A glass receiver hangs from a ball joint, and a hinged two-jaw clamp keeps it there; this is the jaw that lifts the receiver. The receiver's neck is 26 mm across, under a flat seat that reaches out to 32 mm, and the jaw slides on from the side. From the neck's axis and that seat, the hinge is a 3 mm pin 44 mm back and 10.5 mm up, where the other jaw's lugs measure 21.6 mm over their outsides. A self-clinching M4 nut for the closing screw sits 66 mm back and needs a 5.4 mm hole. The full vessel and the clamping together press down with no more than 26 N, solvent may drip on it, and 2,000 a year are needed.

Flat work with two upright lugs suits laser cutting and bending, and stainless 304 bears the solvents. The sheet is 2 mm thick.

The open slot is 29 mm wide. It passes the 26 mm neck with 1.5 mm a side and still reaches 1.5 mm under the glass seat. Its closed end is rounded to follow the neck, and the prongs run 21 mm past the axis, so the vessel cannot roll out forward.

Behind the slot the jaw narrows to a 14 mm tail. The hardest-worked section is just in front of the lugs, 39 mm from the load: 26 N × 39 mm on a modulus of 14 × 2² / 6 = 9.3 mm³ gives 109 MPa, well inside what the steel carries.

The two lugs are bent up with 22 mm between them, 0.2 mm clear of the other jaw on each side, with 3.2 mm holes for the pin. The tail runs on to 75 mm to hold the nut and give a finger something to pinch.

The model, in CadQuery:

```python
"""Lower fork. The origin is on the neck's axis at the height of the hinge pin, 10.5 mm above the glass seat; x points to the slot's open end."""

import cadquery as cq

FORK_T, FORK_GAP, FORK_W, FORK_SLOT, TAIL_W, TAIL_END, LUG_X, LUG_R, JACK_X = 2, 21, 42, 29, 14, -75, -44, 5, -66
LUG_INSIDE = 11
LUG_HOLE = 3.2
JACK_HOLE = 5.4

z, inside, slot = -FORK_GAP / 2, LUG_INSIDE, FORK_SLOT / 2

# half of the fork's outline: x, y, corner radius
half = [
    (TAIL_END, TAIL_W / 2, 4),
    (-36, TAIL_W / 2, 4),
    (-12, FORK_W / 2, 15),
    (21, FORK_W / 2, 3),
    (21, slot, 2),
    (-slot, slot, slot - 1),
]
jaw = (
    cq.Workplane("XY", origin=(0, 0, z - FORK_T))
    .polyline([(x, y) for x, y, r in half] + [(x, -y) for x, y, r in half[::-1]])
    .close()
    .extrude(FORK_T)
)
for x, y, r in half:
    jaw = (
        jaw.edges("|Z")
        .filter(lambda e: abs(e.Center().x - x) < 0.01 and abs(abs(e.Center().y) - y) < 0.01)
        .fillet(r)
    )
jack_hole = (
    cq.Workplane("XY", origin=(JACK_X, 0, z - FORK_T))
    .circle(JACK_HOLE / 2)
    .extrude(FORK_T)
)
jaw = jaw.cut(jack_hole)

# the channel whose sides are the lugs
channel = (
    cq.Workplane("XZ")
    .moveTo(LUG_X - LUG_R, z - FORK_T)
    .lineTo(LUG_X + LUG_R, z - FORK_T)
    .lineTo(LUG_X + LUG_R, 0)
    .threePointArc((LUG_X, LUG_R), (LUG_X - LUG_R, 0))
    .close()
    .extrude(inside + FORK_T, both=True)
    .edges("|X and <Z")
    .fillet(2 * FORK_T)
)
room = (
    cq.Workplane("XY", origin=(LUG_X, 0, z))
    .box(4 * LUG_R, 2 * inside, FORK_GAP, centered=(True, True, False))
    .edges("|X and <Z")
    .fillet(FORK_T)
)
lug_hole = (
    cq.Workplane("XZ", origin=(LUG_X, 0, 0))
    .circle(LUG_HOLE / 2)
    .extrude(20, both=True)
)

result = jaw.union(channel.cut(room)).cut(lug_hole)
```
